We need the seat that joins a column of a patient-lifting frame to the base. It stays on the base's steel cross beam, and the column is bolted down on it and can be taken off again.

- Beam: box tube, 60 mm wide on top, corners of radius 4, wall 1.5 mm.
- Column foot: a plate 120 x 80 x 8 mm, long side along the beam, centred on it. Four M10 x 20 screws with 2 mm washers come down through it at ±49 mm along the beam and ±26 mm across. Their tips must not touch the beam.
- Load: 630 N·m tipping the column across the beam, with 800 N down.
- Indoors, wiped with disinfectant.

Two per machine, 120 a year.

The beam's 1.5 mm wall cannot hold an M10 thread, so the thread has to be in this pad. The screws project 20 - 2 - 8 = 10 mm below the foot. A 12 mm plate takes all of that and leaves 2 mm over the beam.

The tipping moment pulls two screws with 630 / 0.052 / 2 = 6.1 kN each, which ten millimetres of M10 thread in S235 carries easily.

I laser-cut it from S235, which welds readily to the beam, and tap the four holes through. The outline repeats the foot's 120 x 80 mm, so the foot is supported to its edge. The foot carries the column's load out to the screws, so I open the middle: 76 x 56 mm, with a 96 x 22 mm slot along it. That saves about 0.4 kg and gives the weld an inner edge as well. At least 6 mm of steel stays round each thread.

The part in FreeCAD (millimetres):

```python
"""Beam pad."""

import FreeCAD as App
import Part
from FreeCAD import Vector

FOOT_L = 120
FOOT_W = 80
PAD_T = 12
FOOT_BOLTS = [(x, y) for x in (-49, 49) for y in (-26, 26)]


def rounded_plate(length, width, radius):
    """A plate centred on the origin, PAD_T thick, with rounded corners."""
    box = Part.makeBox(length, width, PAD_T, Vector(-length / 2, -width / 2, 0))
    corners = [e for e in box.Edges if e.BoundBox.ZLength > PAD_T / 2]
    return box.makeFillet(radius, corners)


pad = rounded_plate(FOOT_L, FOOT_W, 8)
pad = pad.cut(rounded_plate(FOOT_L - 44, FOOT_W - 24, 8))
pad = pad.cut(rounded_plate(FOOT_L - 24, 22, 6))

for x, y in FOOT_BOLTS:
    pad = pad.cut(Part.makeCylinder(10 / 2, PAD_T, Vector(x, y, 0)))

result = pad.removeSplitter()
Part.show(result)
```
